Three small idle cranks let a pump's scroll circle but not spin. A separate crankshaft drives the scroll and must alone decide its place.
- Each crank joins a bearing in the scroll to one in the fixed hub. Both are 6 mm bore, 5 wide, inner ring 8.9 outside.
- The axes are 2.5 mm apart. The bearings' facing sides are 7.35 mm apart.
- Next to the scroll, the crank passes a 14 mm hole, concentric with the scroll's bearing and ending 3.2 mm from it.
- Throws and hole places may be off by a few hundredths.
- No thrust may pass through the crank.
- The hub is slid on blind; a rod through each of its bearings has to lead the crank in.
- The gas tries to spin the scroll with up to 0.4 N·m; the cranks sit on a 29.5 radius.
- 3,300 rpm, room air.
- 9,000 a year.

Four cranks on one plate would bind unless three of them give way. So only the scroll end is a press fit, at 6.005 mm. The hub end is 5.8 mm and floats 0.1 all round on a 4 × 1 O-ring in a groove 4.3 in diameter, which squeezes the cord by about 15%.

The crank is turned from C45 in two chuckings, 2.5 mm apart. The webs are 8.5 mm in diameter, so they touch inner rings only. Each is 3.475 long, which leaves 0.4 mm of end play, and no thrust passes.

An idle crank can push or pull only along its own throw. The three stand 120° apart, so the best placed one always has a lever of at least 29.5 × cos 30° = 25.5 mm. If it took the whole moment, it would carry up to 0.4/0.0255 = 15.7 N. The pilot hole reaches under the groove and leaves a tube there, 4.3 mm outside and 2 mm inside. Over the 12.35 mm between bearing centres, the load bends this root by 26 MPa at most, which is little for this steel.

Long chamfers help both ends into their bearings, and a 2 mm pilot hole in the floating end takes the tip of the rod.

The model, in build123d:

```python
"""Sync crank."""

import math
from build123d import *

CUT = Mode.SUBTRACT


def slope(degrees):
    return math.tan(math.radians(degrees))


THROW = 2.5
TIP_GAP = 0.15
FACE_X = 83
B696 = (6, 15, 5, 8.9)
SYNC_SEAT = B696[0] + 0.005
ORBIT_T = 25
SYNC_WEB_D = 8.5
SYNC_PLAY = 0.4
SYNC_FLOAT = B696[0] - 0.2
SYNC_GROOVE = (4.3, 1.3)
SYNC_PILOT = (2, 3)
FRAME_L = 102
HUB_L = 69.5
ORBIT_X = FACE_X + TIP_GAP
BACK_X = ORBIT_X + ORBIT_T
HUB_X = FACE_X + FRAME_L
NOSE_X = HUB_X - HUB_L
SYNC_WEB = (NOSE_X - BACK_X - SYNC_PLAY) / 2


def turned(profile):
    """A solid of revolution about z, from (diameter, z) points."""
    with BuildPart() as solid:
        with BuildSketch(Plane.XZ):
            Polygon(*[(d / 2, z) for d, z in profile], align=None)
        revolve(axis=Axis.Z)
    return solid.part


def ring(inner, outer, z0, z1):
    return turned([(inner, z0), (outer, z0), (outer, z1), (inner, z1)])


def drilled(d, depth):
    """A drilled hole with its point, down from z = 0."""
    return turned([(0, 0), (d, 0), (d, -depth), (0, -depth - d / 2 * slope(20))])


SYNC_END, SYNC_RING_Z = SYNC_WEB + B696[2], SYNC_WEB + SYNC_PLAY + 2


def sync_half(journal):
    return [(SYNC_WEB_D, 0), (SYNC_WEB_D, SYNC_WEB), (journal, SYNC_WEB), (journal, SYNC_END - 0.8), (journal - 1.6, SYNC_END)]


root, wide = SYNC_GROOVE
with BuildPart() as crank:
    add(turned([(0, 0), *sync_half(SYNC_FLOAT), (0, SYNC_END)]))
    add(ring(root, SYNC_WEB_D, SYNC_RING_Z - wide / 2, SYNC_RING_Z + wide / 2), mode=CUT)
    with Locations((0, 0, SYNC_END)):
        add(drilled(*SYNC_PILOT), mode=CUT)
    with Locations(Pos(0, THROW) * Rot(180, 0, 0)):
        add(turned([(0, 0), *sync_half(SYNC_SEAT), (0, SYNC_END)]))

result = crank.part
```
